This is the first segment of a prosthetic little finger, from motor housing to middle joint. Datum: knuckle pivot; x to the tip, y to the nail, z across.

- Housing: flat face at x = 4, 15.6 mm wide, up to y = 21.3. M1.6 threads at y = 5, z = ±6; holes for 1.6 mm tapping screws from behind at y = 17.6, z = ±6.
- Motor: 10 mm in diameter, on y = 14.5, to x = 26.1, then a 7 mm brush cap to x = 27.1, with 1.6 mm solder tags behind. Its two-core lead comes from the housing at y = 11.4, z = 4.6.
- Middle joint at x = 35, y = 14.5: a fork with an 8.9 mm gap and cheeks of 5.8 mm radius on a 3 mm pin, in two bushes of 4 mm with 5.5 mm flanges. It bends from 5° to 100°. A 4.8 mm coil spring sits between the bushes; its leg, of 0.4 mm wire, lies in the tube at y = 16.7, back to x = 30.3.
- A spliced loop of 0.5 mm cord runs on the palm side, from knuckle to fork, and must be replaceable. Its two strands leave the housing at y = 8.3, z = ±2.5.
- Closed, an 8 mm wide stop arrives at y = 6.6.
- A worm wheel on the knuckle pivot, 16.7 mm in diameter and 4 mm wide, reaches past the housing's face.
- Knuckle torque 0.63 N m. 40 a year.

Motor, lead, cord and joint share a few cubic centimetres, with passages that no cutter reaches. At 40 a year a mould is out of the question too. Sintered PA12 forms it all in one piece.

The tube is 13 mm wide with a 10.2 mm bore, which leaves 1.4 mm of wall beside the motor. It flares to a 4.5 mm flange that matches the housing. Two screws enter from the front on the palm side and two from behind on the nail side.

Behind the motor, a pocket 2.2 mm deep takes tags and solder. The lead has its own 1.3 mm channel and crosses to the pocket behind the can.

Both strands of the cord share one channel, 6.2 mm wide, because a closed loop cannot be threaded through two holes. A pin hole, drilled in a jig, takes a guide pin on the cord's palm side, which keeps the cord in the tube as the joint closes.

The joint's lug is 8.4 mm wide, to enter the fork, and slotted 3.8 mm for the spring. A notch in the flange gives the closing stop its land. Its middle is cut 1 mm deeper, to clear the worm wheel.

The part in build123d (millimetres):

```python
"""Little tube."""

import math
from types import SimpleNamespace
from build123d import *

GAP = 0.25  # beside a sintered face
NYLON_STOCK, GLUE_GAP = 0.04, 0.1  # pin holes are sintered this much small, then drilled; round a bonded bush
TEETH = 25
WHEEL_W = 4
PRESSURE = 25


def worm_stage(module, pitch_d, backlash, rim_d):
    """The sizes of a single-start worm and its wheel, whose rim is hollowed down to wheel_d."""
    lead = math.pi * module
    return SimpleNamespace(module=module, pitch_d=pitch_d, backlash=backlash, lead=lead, helix=math.degrees(math.atan(module / pitch_d)), wheel_d=module * (TEETH + 2), worm_d=pitch_d + 2 * module,
                           root_d=pitch_d - 2.5 * module, runout_d=pitch_d - 3 * module, groove=lead / 2 - 2.5 * module * math.tan(math.radians(PRESSURE)), centres=(module * TEETH + pitch_d) / 2,
                           hob_r=pitch_d / 2 + 1.25 * module, rim_d=rim_d)


BEND = worm_stage(0.6, 7, 0.1, 16.7)
CENTRES = BEND.centres
BRUSH_CAP_D = 7
BRUSH_CAP_L = 1
SHORT_MOTOR = 15
HEAD_64 = 16.6
TAG_SPAN = 2.3
MITRE_BACK = 6.3
MOTOR_FACE = MITRE_BACK + 0.2 - CENTRES
OFFSET = 14.5  # the motor's axis behind the pivot
TONGUE_W = 8
HOUSING_W = 15.6
HOUSING_R = 21.3
HOUSING_ROUND = 5
HOUSING_BACK = -16.6
HOUSING_FACE = 4
FLANGE_T, FLANGE_FOOT, FLARE_L, FLANGE_SCREW = 4.5, 3, 6, (5, 6)
NAIL_SCREW = (17.6, 6)
NAIL_SEAT = -5.2
NAIL_SCREW_L = 14
STOP_LAND, WHEEL_NOTCH = 6.6, 7.6  # under the tube's flange
TUBE_W, TUBE_H, TUBE_ROUND, TUBE_BORE = 13, 13.4, 5.4, 10.2
TENDON_Y = 9.7
CHANNEL_R = 5.8
CHANNEL_W = 6.2
LEAD_Y = 11.4
LEAD_Z = 4.6
TAG_ROOM, TAG_ROOM_W, TAG_ROOM_TOP, LEAD_CHANNEL, CROSS_WAY = 2.2, 6.8, 0.7, 1.3, 0.8  # for tags, solder and lead behind the motor
GUIDE, GUIDE_D = (-9.7, -6.7), 2.5  # the tendon's guide pin, from the middle joint
LUG_R, LUG_W, SPRING_SLOT, FORK_R, FORK_W = 3.8, 8.4, 3.8, 5.8, 14.4
LUG_BUSH_D = 4
LUG_FLANGE_D = 5.5
LUG_FLANGE_T = 0.5
LUG_BUSH_FACE = 4.3
WIRE = 0.4
COIL_R = 2.2
TUBE_LEG = 4.7
PITCH = 18.5
FINGERS = {"index": (-98, 1.5 * PITCH, 45, 49), "middle": (-100, 0.5 * PITCH, 45, 49), "ring": (-95, -0.5 * PITCH, 44, 45), "little": (-88.5, -1.5 * PITCH, 35, 41)}


def boss(at, way, d, length, mode=Mode.ADD):
    add(Solid.make_cylinder(d / 2, length, Plane(at, z_dir=way)), mode=mode)


def bore(at, way, d, depth, point=False, sink=0):
    """A hole, with the drill's point or a 90 degree countersink."""
    boss(at, way, d, depth, Mode.SUBTRACT)
    if point:
        add(Solid.make_cone(d / 2, 0, 0.3 * d, Plane(Vector(at) + Vector(way) * depth, z_dir=way)), mode=Mode.SUBTRACT)
    if sink:
        add(Solid.make_cone(sink / 2, d / 2, (sink - d) / 2, Plane(at, z_dir=way)), mode=Mode.SUBTRACT)


def outline(corners, plane=Plane.XY):
    """A sketch through corners (x, y) or (x, y, radius)."""
    turn = sum(a[0] * b[1] - b[0] * a[1] for a, b in zip(corners, [*corners[1:], corners[0]]))
    with BuildSketch(plane, mode=Mode.PRIVATE) as sketch:
        Polygon(*[c[:2] for c in corners[:: 1 if turn > 0 else -1]], align=None)
        for x, y, r in (c for c in corners if len(c) == 3):
            fillet(sketch.vertices().sort_by_distance((x, y, 0))[0], r)
    return sketch.sketch


def slab(x0, x1, y0, y1, z0, z1, mode=Mode.ADD):
    add(Solid.make_box(x1 - x0, y1 - y0, z1 - z0, Plane((x0, y0, z0))), mode=mode)


def housing_section(plane, foot):
    return outline([(foot, -HOUSING_W / 2), (HOUSING_R, -HOUSING_W / 2, HOUSING_ROUND), (HOUSING_R, HOUSING_W / 2, HOUSING_ROUND), (foot, HOUSING_W / 2)], plane)


LEAD_TURN = MOTOR_FACE - 1.4
LEAD_EXIT = 2
LEAD_FLOOR = HOUSING_W / 2 - 1.4
LEAD_WAY = [(HOUSING_FACE, LEAD_Y, LEAD_Z), (MOTOR_FACE, LEAD_Y, LEAD_Z + 0.1), (LEAD_TURN, LEAD_Y - 0.2, 5.9),
            *[(LEAD_TURN + share * (HOUSING_BACK - LEAD_TURN), LEAD_Y + share * (LEAD_EXIT - LEAD_Y), LEAD_FLOOR + 0.7) for share in (0.15, 0.55, 1)]]


def tube_section(x, width=TUBE_W, top=OFFSET + TUBE_H / 2, corner=TUBE_ROUND):
    low, z = OFFSET - TUBE_H / 2, width / 2
    return outline([(low, -z, corner), (top, -z, corner), (top, z, corner), (low, z, corner)], Plane.YZ.offset(x))


def motor_tube(end):
    """Flange, flare and tube of a first segment. Two screws hold it on the palm side, two on the nail side."""
    front = HOUSING_FACE + FLANGE_T
    extrude(housing_section(Plane.YZ.offset(HOUSING_FACE), FLANGE_FOOT), FLANGE_T)
    for top, width in ((STOP_LAND, TONGUE_W), (WHEEL_NOTCH, WHEEL_W)):
        slab(HOUSING_FACE, front, 0, top, -width / 2 - GAP, width / 2 + GAP, Mode.SUBTRACT)
    loft([tube_section(front, HOUSING_W, HOUSING_R, HOUSING_ROUND), tube_section(front + FLARE_L)], ruled=True)
    extrude(tube_section(front + FLARE_L), end - front - FLARE_L)
    for side in (-1, 1):
        bore((HOUSING_FACE, FLANGE_SCREW[0], side * FLANGE_SCREW[1]), (1, 0, 0), 1.8, FLANGE_T)
        bore((HOUSING_FACE, NAIL_SCREW[0], side * NAIL_SCREW[1]), (1, 0, 0), 1.25, NAIL_SEAT + NAIL_SCREW_L + 0.5 - HOUSING_FACE)


def motor_bore(motor):
    """The tube slips over the wired motor, whose gearhead is bonded in the housing. The lead lies beside the can and crosses behind it to the tags."""
    end = MOTOR_FACE + HEAD_64 + motor
    can, floor, top = end - BRUSH_CAP_L, end + TAG_ROOM, OFFSET + TAG_ROOM_TOP
    bore((HOUSING_FACE, OFFSET, 0), (1, 0, 0), TUBE_BORE, can + 0.4 - HOUSING_FACE)
    bore((HOUSING_FACE, OFFSET, 0), (1, 0, 0), BRUSH_CAP_D + 0.4, end + 0.4 - HOUSING_FACE)
    bore(LEAD_WAY[0], (1, 0, 0), LEAD_CHANNEL, can - HOUSING_FACE)
    with BuildSketch(Plane.YZ.offset(can), mode=Mode.PRIVATE) as cross_way:
        with Locations((LEAD_Y, (LEAD_Z + TAG_SPAN) / 2)):
            SlotCenterToCenter(LEAD_Z - TAG_SPAN, LEAD_CHANNEL, rotation=90)
    extrude(cross_way.sketch, CROSS_WAY, mode=Mode.SUBTRACT)
    extrude(outline([(can, LEAD_Y), (floor - 1.1, LEAD_Y), (floor, LEAD_Y + 0.9), (floor, top), (can, top)]), TAG_ROOM_W / 2, both=True, mode=Mode.SUBTRACT)


length = FINGERS["little"][2]
motor = SHORT_MOTOR

at = lambda x, y, *r: (length + x, OFFSET + y, *r)
guide, half = at(*GUIDE), CHANNEL_W / 2
with BuildPart() as channel:  # one way for both strands, so that the closed loop of the tendon draws through
    boss((HOUSING_FACE, OFFSET, 0), (1, 0, 0), 2 * CHANNEL_R, guide[0] - HOUSING_FACE)
    slab(HOUSING_FACE, guide[0], 0, OFFSET, -half, half, Mode.INTERSECT)
    extrude(outline([(HOUSING_FACE, WHEEL_NOTCH + 0.4), (HOUSING_FACE + FLANGE_T + 1, TENDON_Y), (HOUSING_FACE, TENDON_Y)]), half, both=True)
with BuildPart() as part:
    motor_tube(length - 1)
    extrude(outline([at(-14.5, -4), at(-14.5, -6.4), at(-11, -8.9, 2), at(-7.5, -8.9, 2), at(-7.5, -4)]), 5, both=True)
    extrude(outline([at(0, 0), at(-7.4, -5.4), at(-7.6, -10), at(0, -10)]), FORK_W, both=True, mode=Mode.SUBTRACT)
    for side in (-1, 1):  # room for the fork's cheeks
        with BuildSketch(Plane.XY.offset(side * LUG_W / 2)):
            with Locations(at(0, 0)):
                Circle(FORK_R + 0.4)
            Polygon(at(0, 8), at(-2, 8), at(-2, 4), at(-5.6, 2), at(-6.4, -4), at(-6.8, -6), at(0, -6), align=None)
        extrude(amount=side * 4, mode=Mode.SUBTRACT)
    with Locations(at(0, 0)):
        Cylinder(LUG_R, LUG_W)
        Hole((LUG_BUSH_D + GLUE_GAP) / 2)
    for side in (-1, 1):
        bore((*at(0, 0), side * (LUG_BUSH_FACE - LUG_FLANGE_T)), (0, 0, side), LUG_FLANGE_D + 0.3, 1)
    slab(length - 3.2, length + LUG_R, OFFSET - LUG_R, OFFSET + LUG_R + 0.2, -SPRING_SLOT / 2, SPRING_SLOT / 2, Mode.SUBTRACT)
    slab(length - TUBE_LEG - 0.6, length, OFFSET + COIL_R - 0.7, OFFSET + COIL_R + WIRE / 2, -SPRING_SLOT / 2, SPRING_SLOT / 2, Mode.SUBTRACT)
    motor_bore(motor)
    slab(guide[0] - 1.9, length - 4, 0, TENDON_Y + 0.9, -half, half, Mode.SUBTRACT)
    add(channel.part, mode=Mode.SUBTRACT)
    with Locations(guide):
        Hole((GUIDE_D - NYLON_STOCK) / 2)

result = part.part
```
